Tall mains parts in a server power supply come within 1.9 mm of its earthed steel cover, where 2.5 mm of air would be needed. Insulate the cover's inside.

- Datum: the case's left front corner; x right, y back.
- Mains parts stand on a board at x 3–76 from y 33 back; the last of them ends at y 155.
- The cover's flat inside starts at y 32, behind a fan opening. Screw collars on its right side reach in to x 77.
- At most 1 mm thick, to stay clear of the parts.
- It must stay up with the cover in any position, in air up to 60 °C.
- Flame rating V-0.
- One per unit, 200,000 a year.

A self-adhesive polycarbonate film, V-0 and 0.25 mm thick, puts solid insulation where the air gap is short and takes little of the 1.9 mm. The adhesive holds it overhead without clips or holes, which would be gaps in the barrier.

The outline is a plain rectangle, 73 × 125 mm, cut on a steel-rule die. It covers the board's full width from x = 3 to 76 and so stays 1 mm inside the screw collars. It begins at y = 33, 1 mm behind the fan opening, and ends at y = 158, 3 mm past the last mains part. Beyond that only low-voltage parts remain, so more film would do nothing. The corners have a 2 mm radius so that they don't lift.

The model, in CadQuery:

```python
"""Cover liner."""

import cadquery as cq

BOARD_X = (3, 76)
BOARD_Y = (33, 193)
LINER_T = 0.25
COVER_LINER_Y = (BOARD_Y[0], 158)  # over all that is at mains voltage

result = (
    cq.Workplane("XY")
    .box(
        BOARD_X[1] - BOARD_X[0],
        COVER_LINER_Y[1] - COVER_LINER_Y[0],
        LINER_T,
        centered=False,
    )
    .edges("|Z")
    .fillet(2)
    .translate((BOARD_X[0], COVER_LINER_Y[0], 0))
)
```
